- Foot of a floor-mounted robot arm; carries the turning arm and houses its cable connectors. 200 a year.
- Datum: waist axis at floor level, x forward.
- Floor: four M16 on a 260 mm square; two Ø10 dowels at x 149, y ±98.
- Waist reducer: Ø135 output flange, face at height 174, sunk 6 mm. Six M14 from below: four on Ø100, 35° either side of the y axis, two on Ø86 on it.
- Leads circle the waist from radius 90 outward, under a sheet cover of inner radius 157.5 that ends at height 203.
- Round the leads stands a plastic liner of outer radius 148; inside it one clamp for them swings with the arm. On the foot, their floor liner takes three M4 on radius 96, at 10°, 110° and 270° from x (anticlockwise from above), and their fixed clamp two M4 at radius 99.5 and 140.5, at 245°.
- Grease for the reducer: M10 x 1 inlet in the column's front, rising to the reducer's face at x 52. Earth: M6 in the foot at x -105, y 45.
- Connector panel behind, 163 x 194, leaning 30° from vertical, top edge at x -242, height 203.
- Stop block: seat at x -194, height 197; takes 5.6 kN sideways.
- Tilting moment 1.25 kN m in service, about 3.8 kN m if the arm hits a stop.
- Dusty hall, splashes.

The brief wants a stiff foot, a narrow column with bolts reached from below, and a box for connectors. One iron casting gives all three without welds, and 200 a year pays for a pattern.

The column is about 10 mm thick, 156 mm across at the top and under 90 mm in radius at its root, so the leads pass. At 3.8 kN m it sees about 3.8e6 / 157,000 = 24 MPa, low for grey iron. It is open below, so a hex key reaches the six M14 under a 21 mm plate.

The foot is 326 mm square and 20 mm thick. The box is 7 mm thick in roof and floor, and its sides grow from 7 mm at the top to 10 mm at the foot, with a thicker boss under the stop block for 20 mm of thread. A low kerb on the foot locates and holds the cover.

Column and box are cored. Outer walls have draft, and the foot, reducer seat, stop seat, panel seat and cover pads carry 2.5 mm or so of stock for milling.

The part in FreeCAD (millimetres):

```python
"""Base."""

import math

import FreeCAD as App
import Part
from FreeCAD import Vector


def sin(angle):
    return math.sin(math.radians(angle))


def cos(angle):
    return math.cos(math.radians(angle))


def tan(angle):
    return math.tan(math.radians(angle))


def polar(radius, angle):
    return radius * cos(angle), radius * sin(angle)


def circle_of(d, count, first=0):
    return [polar(d / 2, first + 360 * k / count) for k in range(count)]


def shift(x, y, z):
    return App.Placement(Vector(x, y, z), App.Rotation())


def facing(origin, out, x=None):
    """A working face: its normal points out of the metal."""
    z_dir = Vector(*out)
    x_dir = Vector(*(x or ((0, 1, 0) if abs(out[0]) > 0.99 else (1, 0, 0))))
    return App.Placement(Vector(*origin), App.Rotation(x_dir, z_dir.cross(x_dir), z_dir, "ZXY"))


def top(z):
    return facing((0, 0, z), (0, 0, 1))


def under(z):
    return facing((0, 0, z), (0, 0, -1))


PITCH = {4: 0.7, 6: 1, 8: 1.25}
DRILL_POINT = 140
DRAFT = 1.2  # of the sand castings
STOCK = 2.5
DOWEL_D, DOWEL_GRIP = 6, 0.01  # a dowel's tight hole is reamed this much under its size
WAIST_Z = 174  # output face of the waist reducer
SPIGOT = 6  # how far an output flange sits in its link
OUTPUT_D = 135
OUTPUT_BOLTS = (100, 86)  # circle of the outer four, circle of the middle two
OUTPUT_POINTS = [polar(d / 2, side + turn) for side in (90, 270) for d, turn in ((OUTPUT_BOLTS[0], -35), (OUTPUT_BOLTS[1], 0), (OUTPUT_BOLTS[0], 35))]
FACE_GROOVE = (3, 1.6)
BOLT_RING = 20
PLUG_SIZE = (10, 1)
FOOT, FOOT_HEIGHT, FOOT_CORNER, ANCHOR_PITCH = 326, 20, 25, 260
COLUMN_R, COLUMN_BORE_R, COLUMN_PLATE = 78, 68, 21
COLUMN_TOP = WAIST_Z + SPIGOT
BASE_GREASE_AT, BASE_EARTH_AT = (52, 12), (-105, 45)  # grease enters from the column's front, and rises at this x from this depth
DRUM_R, DRUM_TOP = 157.5, 203  # inner radius and top of the sheet cover
KERB_WIDTH, KERB_TOP, KERB_ANGLE = 9, 33, 122  # the low wall inside the cover's edge
BOX_HALF, BOX_TOP, BOX_FRONT, BOX_WALL, BOX_CLEAR_R, BOX_DRAFT = 101, 195, -113, 7, 152, 1
COVER_SEAT_Y, COVER_END = 103, -138
PANEL_TOP, PANEL_TILT, PANEL_LENGTH, PANEL_HALF, PANEL_THICK, PANEL_RIM = (-242, 203), 30, 163, 97, 4, 15
GASKET_GAP = 1.25
PANEL = facing((PANEL_TOP[0], 0, PANEL_TOP[1]), (-cos(PANEL_TILT), 0, sin(PANEL_TILT)), (-sin(PANEL_TILT), 0, -cos(PANEL_TILT)))  # x runs down the slope
PANEL_SEAT = PANEL * shift(0, 0, -PANEL_THICK - GASKET_GAP)
PANEL_POINTS = [(s, y) for s in (7.5, PANEL_LENGTH - 7.5) for y in (-86, 0, 86)] + [(PANEL_LENGTH / 2, y) for y in (-90, 90)]
SCALLOP_D, SCALLOP_DEPTH = 18, 9  # at the corners of the panel's seat
STOP_X = -194
STOP_SIZE = (30, 46)
STOP_Z = BOX_TOP + 2
STOP_TAP_DEPTH = 20
STOP_POINTS, STOP_DOWEL_POINTS = [(0, -12), (0, 12)], [(-8, 0), (8, 0)]
CLAMP_ANGLE = 245
CLAMP_POINTS = [(99.5, 0), (140.5, 0)]
TRACK_SCREWS = (96, (25, 125, 225))
COVER_SCREW_X, COVER_SCREW_Z, KERB_SCREW_Z, KERB_SCREW_ANGLES = -131, (30, 81, 132, 183), 26, (-90, 0, 90)


def outline(corners):
    """The face inside corners (x, y) or (x, y, radius), looking along +z."""
    if sum(a[0] * b[1] - a[1] * b[0] for a, b in zip(corners, [*corners[1:], corners[0]])) < 0:
        corners = corners[::-1]
    runs, edges = [], []
    for before, here, after in zip([corners[-1], *corners], corners, [*corners[1:], corners[0]]):
        p, radius = Vector(here[0], here[1], 0), here[2] if len(here) > 2 else 0
        if radius:
            a = (Vector(before[0], before[1], 0) - p).normalize()
            b = (Vector(after[0], after[1], 0) - p).normalize()
            half = a.getAngle(b) / 2
            reach = radius / math.tan(half)
            runs.append([p + a * reach, p + (a + b).normalize() * (radius / math.sin(half) - radius), p + b * reach])
        else:
            runs.append([p])
    for run, following in zip(runs, [*runs[1:], runs[0]]):
        if len(run) > 1:
            edges.append(Part.Arc(*run).toShape())
        if (following[0] - run[-1]).Length > 1e-6:
            edges.append(Part.LineSegment(run[-1], following[0]).toShape())
    return Part.Face(Part.Wire(edges))


def span(x0, x1, y0, y1, radius=0):
    return outline([(x0, y0, radius), (x1, y0, radius), (x1, y1, radius), (x0, y1, radius)])


def turn(corners, about=App.Placement()):
    """Revolves corners (radius, height) about a plane's normal."""
    solid = outline(corners).revolve(Vector(0, 0, 0), Vector(0, 1, 0), 360)
    upright = App.Placement(Vector(0, 0, 0), App.Rotation(Vector(1, 0, 0), 90))
    return solid.transformed((about * upright).toMatrix())


def raise_face(face, plane, height):
    return face.extrude(Vector(0, 0, height)).transformed(plane.toMatrix())


def raise_side(face, half):
    """Extrudes a side view (x, z) to both sides of the middle."""
    return raise_face(face, facing((0, half, 0), (0, -1, 0)), 2 * half)


def drill(face, at, d, depth, kind="drill", blind=False, head=None, fine=0):
    """The tools for a pattern of holes in a face. A tapped one is drawn at its major diameter."""
    r, core, drilled = d / 2, d, depth
    if kind == "tap":
        pitch = fine or PITCH[d]
        core, drilled = d - pitch, depth + 2 * pitch
    elif kind == "ream":
        core, drilled = d - 0.2, depth + 1
    mouth = [(head[0] / 2, 0), (head[0] / 2, -head[1]), (r, -head[1])] if head else [(r, 0)]
    if blind:
        end = [(r, -depth), (core / 2, -depth), (core / 2, -drilled), (0, -drilled - core / 2 / tan(DRILL_POINT / 2))]
    else:
        end = [(r, -depth), (0, -depth)]
    return [turn([(0, 0), *mouth, *end], face * shift(x, y, 0)) for x, y in at]


def on_panel(s, out):
    """x and z of a point s down the panel, and out from it."""
    point = PANEL.multVec(Vector(s, 0, out))
    return point.x, point.z


def box_side(inset, out):
    """The connector box from the side, inset from its skin; its mouth lies out from the panel's face.

    Only the front moves outward with the inset, so that the hollow is open there for the leads.
    """
    floor, roof = FOOT_HEIGHT + inset, BOX_TOP - inset
    upper, lower = on_panel(inset, out), on_panel(PANEL_LENGTH - inset, out)
    front = BOX_FRONT + inset
    if upper[1] > roof:
        lip = [(upper[0] + (upper[1] - roof) / tan(PANEL_TILT), roof, 6), upper]
    else:
        lip = [(upper[0] + (roof - upper[1]) * tan(PANEL_TILT), roof)]
    return outline([lower, (lower[0] + (lower[1] - floor) / tan(PANEL_TILT), floor, 6), (front, floor), (front, roof), *lip])


def box_outside():
    """As cast, without its hollow."""
    slim = BOX_HALF - BOX_TOP * tan(BOX_DRAFT)
    section = outline([(-BOX_HALF, FOOT_HEIGHT), (BOX_HALF, FOOT_HEIGHT), (slim, FOOT_HEIGHT + BOX_TOP), (-slim, FOOT_HEIGHT + BOX_TOP)])
    box = raise_face(section, facing((-FOOT - 50, 0, 0), (1, 0, 0)), FOOT + 50)
    box = box.common(raise_side(box_side(0, -PANEL_THICK - GASKET_GAP + STOCK), BOX_HALF + 1))
    box = box.makeFillet(4, [e for e in box.Edges if abs(e.CenterOfMass.y) > BOX_HALF - 10 and e.CenterOfMass.z > BOX_TOP - 1])
    # pads for the cover's ends
    pads = [
        Part.makeBox(BOX_FRONT - COVER_END + 1, COVER_SEAT_Y + 12 - BOX_HALF, BOX_TOP - FOOT_HEIGHT, Vector(COVER_END - 1, y, FOOT_HEIGHT))
        for y in (BOX_HALF - 10, -COVER_SEAT_Y - 2)
    ]
    box = box.fuse(pads).removeSplitter()
    box = box.cut(Part.makeCylinder(BOX_CLEAR_R, DRUM_TOP))  # room for the liner round the leads, and for the clamp that swings inside it
    half_x, half_y, height = STOP_SIZE[0] / 2 + 2, STOP_SIZE[1] / 2 + 2, STOP_Z + 3 - BOX_TOP
    lean = height * tan(3)
    low = span(STOP_X - half_x, STOP_X + half_x, -half_y, half_y, 6).OuterWire
    high = span(STOP_X - half_x + lean, STOP_X + half_x - lean, -half_y + lean, half_y - lean, 6 - lean).OuterWire
    stop = Part.makeLoft([low.translated(Vector(0, 0, BOX_TOP - 1)), high.translated(Vector(0, 0, BOX_TOP - 1 + height))], True, True)
    return box.fuse(stop).removeSplitter()


def kerb_wall():
    kerb = turn([(DRUM_R - KERB_WIDTH - 0.5, FOOT_HEIGHT), (DRUM_R, FOOT_HEIGHT), (DRUM_R - 0.25, KERB_TOP, 1.5), (DRUM_R - KERB_WIDTH, KERB_TOP, 1.5)])
    end = DRUM_R * cos(KERB_ANGLE)
    kept = outline([(end, FOOT_HEIGHT), (FOOT, FOOT_HEIGHT), (FOOT, FOOT_HEIGHT + KERB_TOP), (end + KERB_TOP * tan(3), FOOT_HEIGHT + KERB_TOP)])
    return kerb.common(raise_side(kept, FOOT))


def base_rooms():
    """The hollows of the column and of the box."""
    roof = WAIST_Z - COLUMN_PLATE - STOCK
    column = turn([(0, -10), (COLUMN_BORE_R + 4, -10), (COLUMN_BORE_R, roof, 5), (0, roof)])
    box = raise_side(box_side(BOX_WALL, -22), BOX_HALF - 3 - BOX_WALL)
    edges = [
        e for e in box.Edges
        if e.CenterOfMass.x < BOX_FRONT and (abs(e.CenterOfMass.y) > 1 or e.CenterOfMass.z > 2 * FOOT_HEIGHT)
    ]
    box = box.makeFillet(4, edges)
    window = span(PANEL_RIM, PANEL_LENGTH - PANEL_RIM, PANEL_RIM - PANEL_HALF, PANEL_HALF - PANEL_RIM, 10)
    box = box.fuse(raise_face(window, PANEL * shift(0, 0, -30), 35)).removeSplitter()
    boss = span(STOP_X - 14, STOP_X + 14, -STOP_SIZE[1] / 2 - 2, STOP_SIZE[1] / 2 + 2, 10)
    box = box.cut(raise_face(boss, top(STOP_Z - STOP_TAP_DEPTH), STOP_TAP_DEPTH))
    return [column, box]


foot = raise_face(span(-FOOT / 2, FOOT / 2, -FOOT / 2, FOOT / 2, FOOT_CORNER), top(0), FOOT_HEIGHT)
root = COLUMN_R + (COLUMN_TOP - FOOT_HEIGHT) * tan(DRAFT)
column = turn([(0, 1), (root + 9, 1), (root + 9, FOOT_HEIGHT), (root, FOOT_HEIGHT, 8), (COLUMN_R, COLUMN_TOP + STOCK), (0, COLUMN_TOP + STOCK)])
base = foot.fuse([column, box_outside(), kerb_wall()]).removeSplitter()
for room in base_rooms():
    base = base.cut(room)

# machined faces
BASE_SEAT = top(COLUMN_TOP)
shave = 2 * STOCK + 4
base = base.cut(Part.makeCylinder(COLUMN_R + 5, shave, Vector(0, 0, COLUMN_TOP)))
base = base.cut(turn([(0, 0), (OUTPUT_D / 2 + 1, 0), (OUTPUT_D / 2, -1), (OUTPUT_D / 2, -SPIGOT), (0, -SPIGOT)], BASE_SEAT))
# the output bolts stand inside the face's O-ring, so each has one of its own
base = base.cut(drill(top(WAIST_Z), OUTPUT_POINTS, BOLT_RING, FACE_GROOVE[1]))
groove_r = OUTPUT_D / 2 - 1
base = base.cut(turn([
    (groove_r - FACE_GROOVE[0], -SPIGOT - FACE_GROOVE[1]),
    (groove_r, -SPIGOT - FACE_GROOVE[1]),
    (groove_r, -SPIGOT),
    (groove_r - FACE_GROOVE[0], -SPIGOT),
], BASE_SEAT))
base = base.cut(Part.makeBox(40, 60, shave, Vector(STOP_X - 20, -30, STOP_Z)))
base = base.cut(raise_face(span(-10, PANEL_LENGTH + 10, -BOX_HALF - 5, BOX_HALF + 5), PANEL_SEAT, shave))
for y in (COVER_SEAT_Y, -COVER_SEAT_Y - 5):
    base = base.cut(Part.makeBox(BOX_FRONT - COVER_END + 10, 5, BOX_TOP, Vector(COVER_END - 5, y, FOOT_HEIGHT)))
base = base.removeSplitter()

holes = [
    drill(top(FOOT_HEIGHT), circle_of(ANCHOR_PITCH * math.sqrt(2), 4, 45), 18, FOOT_HEIGHT, head=(32, 2)),  # for M16
    drill(under(0), [(FOOT / 2 - 14, side * (ANCHOR_PITCH / 2 - 32)) for side in (-1, 1)], 10, FOOT_HEIGHT, "ream"),
    drill(under(WAIST_Z - COLUMN_PLATE - STOCK), OUTPUT_POINTS, 15.5, COLUMN_PLATE + STOCK, head=(24, STOCK)),
    # grease inlet and riser
    drill(facing((COLUMN_R + 0.5, 0, WAIST_Z - BASE_GREASE_AT[1]), (1, 0, 0)), [(0, 0)], PLUG_SIZE[0], 30, "tap", True, fine=PLUG_SIZE[1]),
    drill(top(WAIST_Z), [(BASE_GREASE_AT[0], 0)], 8, BASE_GREASE_AT[1], blind=True),
    # earth
    drill(top(FOOT_HEIGHT), [BASE_EARTH_AT], 6, 12, "tap", True),
    # stop
    drill(top(STOP_Z), [(STOP_X + x, y) for x, y in STOP_POINTS], 8, STOP_TAP_DEPTH, "tap"),
    drill(top(STOP_Z), [(STOP_X + x, y) for x, y in STOP_DOWEL_POINTS], DOWEL_D - DOWEL_GRIP, 10, "ream", True),
    # panel
    drill(PANEL_SEAT, [(s, side * (BOX_HALF - 1)) for s in (0, PANEL_LENGTH) for side in (-1, 1)], SCALLOP_D, SCALLOP_DEPTH),
    drill(PANEL_SEAT, PANEL_POINTS, 4, 9, "tap", True),
    # clamp and track
    drill(facing((0, 0, FOOT_HEIGHT), (0, 0, 1), (*polar(1, CLAMP_ANGLE), 0)), CLAMP_POINTS, 4, 12, "tap", True),
    drill(top(FOOT_HEIGHT), [polar(TRACK_SCREWS[0], CLAMP_ANGLE + angle) for angle in TRACK_SCREWS[1]], 4, 12, "tap", True),
]
# cover
for side in (-1, 1):
    holes.append(drill(facing((0, side * COVER_SEAT_Y, 0), (0, side, 0)), [(COVER_SCREW_X, -side * z) for z in COVER_SCREW_Z], 4, 8, "tap", True))
for angle in KERB_SCREW_ANGLES:
    holes.append(drill(facing((*polar(DRUM_R, angle), KERB_SCREW_Z), (*polar(1, angle), 0), (0, 0, 1)), [(0, 0)], 4, KERB_WIDTH + 1, "tap"))
for tools in holes:
    base = base.cut(tools)

result = base.removeSplitter()
Part.show(result)
```
